Below a patrol robot's torso an outer cover closes the space between two level plates, 100 a year. Measure down from the upper plate's underside and outward from the centre. The cover is held up there at (±166, ±100) mm by M4 screws; antenna nuts project at (±128, ±160). Cooling air leaves downward through slots in that plate which begin 215 mm fore and aft, and must find free air. The lower plate, 452 × 536 mm with 28 mm corners, lies 88 to 91 mm down, and a soft bulb 4.5 mm proud on its edge should be squeezed by about a quarter. Fans 60 mm square stand on it at x = ±172, reaching up to 63 mm down. Strut ends below it, down to 105 mm, should be hidden. It faces sun, hose jets and -20 to 60 °C.

Wide at the lower plate and narrow at the slots: the cover has to be a flared skirt with a waist. I form it from ASA, which keeps its colour and toughness in sunlight, over a raised tool. At 100 a year an injection mould this size would not pay.

The waist is 420 mm long at its foot and 416 mm at the top, so its faces stay 5 mm or more inside the air slots. The flare then opens to 468 × 552 mm at the lower edge, which clears the fans. At the lower plate's height 3.3 mm remain all round for the 4.5 mm bulb, squeezing it by about a quarter. For this the two lower rows have corner radii of 36 and 34 mm, so that the inside turns about the same centres as the plate's corners. With 32 and 30 mm it would turn too tightly there: the gap would open to 4.9 mm and the bulb would stand 0.4 mm clear. The edge hangs 115 mm down and hides the strut ends.

The upright bands lean inward by nearly 3 degrees, so that the part leaves its tool. The wall is 3.5 mm. The top keeps an inward flange round a 310 × 370 mm opening, which clears the antenna nuts. Its 5.5 mm holes give the M4 screws some play.

The model, in CadQuery:

```python
"""Skirt. The flared skirt and the recessed waist above it.
z = 0 at the lower edge and z points up; the upper plate's underside is at z = 115."""

import math
import cadquery as cq

CLEAR = {3: 3.4, 4: 4.5, 5: 5.5, 6: 6.6, 8: 9.0}
SKIRT_Z = 631
SKIRT_WALL = 3.5
TORSO_Z = 746
SKIRT = [(0, 468, 552, 36), (42, 464, 548, 34), (74, 360, 420, 36), (TORSO_Z - SKIRT_Z, 356, 416, 34)]  # height, width, length, corner; the lower two share the lower plate's corner centres
SKIRT_OPENING = (310, 370)
SKIRT_SCREWS = (166, 100)


def sin(angle):
    return math.sin(math.radians(angle))


def cos(angle):
    return math.cos(math.radians(angle))


def four(x, y):
    return [(x, y), (-x, y), (-x, -y), (x, -y)]


def rounded(w, l, corner):
    return cq.Sketch().rect(w, l).vertices().fillet(corner).reset()


def pod(rows, rounds):
    """A body through (z, width, length, corner) rows, with the creases rounded."""
    sections = [rounded(w, l, corner).moved(cq.Location((0, 0, z))) for z, w, l, corner in rows]
    body = cq.Workplane("XY").placeSketch(*sections).loft(ruled=True)
    for (z, *_), radius in zip(rows, rounds):
        if radius:
            body = body.edges().filter(lambda e: abs(e.Center().z - z) < 1e-3).fillet(radius)
    return body


def inner_rows(rows, wall):
    """The rows of the room under a formed shell: each crease moves in along its mitre."""
    leans = [math.degrees(math.atan2((a[1] + a[2] - b[1] - b[2]) / 4, b[0] - a[0])) for a, b in zip(rows, rows[1:])] + [90]
    out = []
    for k, (z, w, l, corner) in enumerate(rows):
        mitre, reach = ((leans[k - 1] + leans[k]) / 2, wall / cos((leans[k] - leans[k - 1]) / 2)) if k else (0, wall / cos(leans[0]))
        out.append((z - reach * sin(mitre), w - 2 * reach * cos(mitre), l - 2 * reach * cos(mitre), corner - reach * cos(mitre)))
    return out


def lowered(rows, by):
    """The rows with the first carried on downward."""
    first, second = rows[:2]
    return [tuple(a + (a - b) * by / (second[0] - first[0]) for a, b in zip(first, second)), *rows[1:]]


def skirt_room(below=0):
    return pod(lowered(inner_rows(SKIRT, SKIRT_WALL), below), (0, 8 - SKIRT_WALL, 4 + SKIRT_WALL, 7 - SKIRT_WALL))


top = cq.Workplane("XY", origin=(0, 0, SKIRT[-1][0]))
opening = top.placeSketch(rounded(*SKIRT_OPENING, 25)).extrude(-SKIRT_WALL - 1)
screws = top.pushPoints(four(*SKIRT_SCREWS)).circle(CLEAR[5] / 2).extrude(-SKIRT_WALL - 1)

result = pod(SKIRT, (0, 8, 4, 7)).cut(skirt_room(1)).cut(opening).cut(screws)
```
